The upper end of a pool cleaner's bumper rod comes up vertically, but the slot that holds it runs 45° back from upright; this piece joins the two and keeps the rod from twisting, in sun and chlorinated water, 40,000 a year. From the point where the two axes cross, the 8 mm springy rod ends 9.5 mm below, with two flats 5 mm apart on its last 4 mm and three 9 mm barbs 8, 14 and 20 mm below its end. The slot, 5.3 x 12.3 mm at its top, goes through three ribs, each 3 mm thick and centred 4.5, 14 and 23.5 mm up the slanting axis. Its draft opens it to 5.7 x 12.7 mm in the first rib, where a funnel leads in from 6.6 x 16.4 mm at the underside. The joint must go in by a push, stay in, and take 24 N sideways at the rod when the cleaner leans on its bumper.

Two axes 45° apart call for a bent piece: an upright socket below and a slanting blade above, moulded in ASA with the parting on the middle plane and one slide for the socket.

The socket is 12.6 mm outside and reaches 36 mm below the crossing point, past all three barbs. Its bore narrows from 8.5 to 8.1 mm, so the 9 mm barbs bite, and two lands at its end fit the rod's flats.

The blade is 12 by 5 mm. It is solid through the first rib, where the bending is greatest, and split by a 1.5 mm slit from the second rib on. Each prong bends in 0.5 mm over 11 mm, about 1% strain, and catches just behind the third rib; small shoulders, 6.6 mm across like the mouth of the first rib's funnel, stop the blade on the funnel's flanks. Shoulders 0.1 mm narrower would let it only 0.14 mm further in.

The weak section is the 10 by 5 mm neck at the bend. With 24 N at the socket's mouth, 36 mm away, it sees about 21 MPa, roughly half of what ASA yields at.

The part in build123d (millimetres):

```python
"""Bumper adaptor."""

import math
from build123d import *

RAKE = 45
FLAPPER_TIP = (-75, 0, 121)
TUBE_LENGTH = 495
TUBE_FOOT = 16
SOCKET_DEPTH = 28
FIN_DRAFT = 0.6
FIN_T = 3
HEAD_ALONG = TUBE_FOOT + TUBE_LENGTH - SOCKET_DEPTH
HEAD_SEAM = 32
HEAD_RIBS = (11.5, 21, 30.5)
ROD_D = 8
BARB_D = 9
TENON_T, TENON_LENGTH = 5, 4  # two flats on the rod's end clock the adaptor
ADAPTOR_BORE = (8.1, 8.5)  # at the floor, at the mouth
ADAPTOR_ALONG = 490
ADAPTOR_D, ADAPTOR_SOCKET, ADAPTOR_W, ADAPTOR_T = 12.6, (7, 36), 12, 5


def sin(degrees):
    return math.sin(math.radians(degrees))


def cos(degrees):
    return math.cos(math.radians(degrees))


TUBES = Plane(FLAPPER_TIP, x_dir=(sin(RAKE), 0, cos(RAKE)), z_dir=(-cos(RAKE), 0, sin(RAKE)))


def outline(points, plane=Plane.XY):
    """A polygon; a third number rounds that corner."""
    with BuildSketch(plane) as shape:
        Polygon(*[p[:2] for p in points], align=None)
        for x, y, radius in [p for p in points if len(p) > 2]:
            fillet(shape.vertices().sort_by_distance((x, y, 0))[0], radius)
    return shape.sketch


def turned(points, axis=Axis.Z, plane=Plane.XZ):
    """A solid of revolution from its half section."""
    with BuildPart() as solid:
        revolve(outline(points, plane), axis)
    return solid.part


def tenon_flats(end, play):
    """What is taken off each side of the rod's end, and left standing in the adaptor's socket."""
    half = TENON_T / 2 + play
    with BuildPart() as flats:
        for way in (1, -1):
            corners = [(half, 1), (half + 0.1, play - TENON_LENGTH), (ROD_D, play - 1 - TENON_LENGTH), (ROD_D, 1)]
            extrude(outline([(way * y, z) for y, z in corners], Plane(end, x_dir=(0, 1, 0), z_dir=(1, 0, 0))), ROD_D, both=True)
    return flats.part


def adaptor_bore():
    floor, mouth = -ADAPTOR_SOCKET[0] - 2.5, -ADAPTOR_SOCKET[1]
    bore = turned([(0, floor), (ADAPTOR_BORE[0] / 2, floor), (ADAPTOR_BORE[1] / 2, mouth + 1), (BARB_D / 2 + 0.2, mouth), (0, mouth)])
    return bore - tenon_flats((0, 0, floor), 0.1)


def adaptor_skin():
    """An upright socket for the rod, bent to a blade that is solid through the first of the head's ribs, then split from the second to catch behind the third."""
    catch, half, r = HEAD_ALONG + HEAD_SEAM - ADAPTOR_ALONG + 0.1, ADAPTOR_T / 2, ADAPTOR_D / 2
    stop = HEAD_ALONG + HEAD_RIBS[0] - FIN_T / 2 - ADAPTOR_ALONG - 0.3
    fork = HEAD_ALONG + HEAD_RIBS[1] - ADAPTOR_ALONG
    prong = [(half - 0.2, 0), (half, stop - 1.4), (half + 0.8, stop - 1.2), (half + 0.8, stop), (half, stop), (half, catch), (half + 0.65, catch),
             (half - 0.5, catch + 3), (0.75, catch + 3), (0.75, fork, 0.6)]
    top, mouth = -ADAPTOR_SOCKET[0], -ADAPTOR_SOCKET[1]
    with BuildPart() as adaptor:
        extrude(outline([*prong, *[(-x, *rest) for x, *rest in reversed(prong)]], Plane((0, 0, 0), x_dir=TUBES.x_dir, z_dir=(0, -1, 0))), ADAPTOR_W / 2,
                both=True, taper=FIN_DRAFT)
        extrude(outline([(-half, top - 1), (half, top - 1), (half, 1), (0.5, 3), (-half, 0)], Plane.XZ), ADAPTOR_W / 2 - 1, both=True,
                taper=FIN_DRAFT)
        add(turned([(0, top), (r - 1, top), (r, top - 1.5), (r, mouth), (0, mouth)]))
    return adaptor.part


with BuildPart() as adaptor:
    add(adaptor_skin())
    add(adaptor_bore(), mode=Mode.SUBTRACT)

result = adaptor.part
```
